In a floor-standing dry-type transformer, the core and coils float on 10 mm rubber pads that keep their 120 Hz hum out of the cabinet, and this part carries earth-fault current across those pads. Its upper end lies on the bare top of a clamp flange, at an 11 mm hole that serves as datum; the flange ends 35 mm ahead of it, and the space above is free for 75 mm. The lower end goes over an M8 weld stud, whose foot is 9 mm in diameter and 1 mm high, 124 mm ahead and 56 mm lower on a bare steel floor that is clear up to 151 mm ahead; the joint must let the core move for the unit's whole life, indoors at up to 40 °C, and we build 600 units a year.

A straight strap between the bolt and the stud would be stiff along its own length and pass vibration to the floor. This one is looped, so movement only bends it. It is ETP copper, 45 x 0.8 mm, which gives 36 mm² while staying thin enough to flex. It is cut, bent and tinned for its two contacts.

From the clamp bolt the strap turns up 32 mm ahead, before the flange's edge at 35 mm, so it cannot chafe there. It rises 45 mm, crosses 60 mm and drops about 101 mm to the floor. The four bends have a 12 mm inside radius, which stretches the outer skin by only 0.4 / 12.4 = 3%.

The clamp hole is 11 mm for an M10 bolt. The stud hole is 9.5 mm, so it passes the stud's 9 mm foot and the copper lies flat on the steel. The foot stands 0.2 mm above the copper, and an M8 washer alone would press on the foot and leave the strap loose. An M10 washer therefore goes on first, as its 10.5 mm bore clears the foot, and the M8 washer and nut press on that. Each end runs 18 mm past its hole, with 3 mm corner radii.

CAD program (build123d, mm):

```python
"""Earth strap. Bridges the rubber pads; its loop lets the core float on them. Origin: its bolt hole, on the lower front clamp's flange."""

from build123d import *

FRAME_T = 2
PLATE_T = 5
BEARER_H = 43
PAD_T = 10
EARTH_STRAP_W, EARTH_STRAP_T, EARTH_STRAP_R, EARTH_STRAP_END = 45, 0.8, 12, 18  # 36 mm2 of soft copper
EARTH_LOOP_OUT, EARTH_LOOP_W, EARTH_LOOP_H, EARTH_STUD_OUT = 32, 60, 45, 124  # from the strap's bolt in the lower front clamp
EARTH_STUD_DROP = BEARER_H + PAD_T + PLATE_T - FRAME_T  # from the clamp's flange to the floor screen
BAR_CORNER_R = 3
CLEARANCE = {6: 6.6, 8: 9, 10: 11, 12: 13.5}
STUD_HOLE = 9.5


def bent_section(middle, thickness, radius=None):
    """The section of a bent sheet or bar, from the corners of its middle line and its inside radius."""
    with BuildSketch() as section:
        with BuildLine():
            FilletPolyline(*middle, radius=(radius or thickness) + thickness / 2)
        trace(line_width=thickness)
    return section.sketch


def make_bar(middle, width, thickness, radius):
    """A flat bar bent along the (y, z) corners of its middle line."""
    with BuildPart() as bar:
        with BuildSketch(Plane.YZ):
            add(bent_section(middle, thickness, radius))
        extrude(amount=width / 2, both=True)
    return bar.part


flange, floor = EARTH_STRAP_T / 2, EARTH_STRAP_T / 2 - EARTH_STUD_DROP
rise, fall = -EARTH_LOOP_OUT, -EARTH_LOOP_OUT - EARTH_LOOP_W
middle = [(EARTH_STRAP_END, flange), (rise, flange), (rise, EARTH_LOOP_H), (fall, EARTH_LOOP_H), (fall, floor), (-EARTH_STUD_OUT - EARTH_STRAP_END, floor)]
with BuildPart() as strap:
    add(make_bar(middle, EARTH_STRAP_W, EARTH_STRAP_T, EARTH_STRAP_R))
    corners = strap.edges().filter_by(Axis.Z).group_by(Axis.Y)
    fillet(corners[0] + corners[-1], BAR_CORNER_R)
    Hole(CLEARANCE[10] / 2)
    with Locations((0, -EARTH_STUD_OUT)):
        Hole(STUD_HOLE / 2)

result = strap.part
```
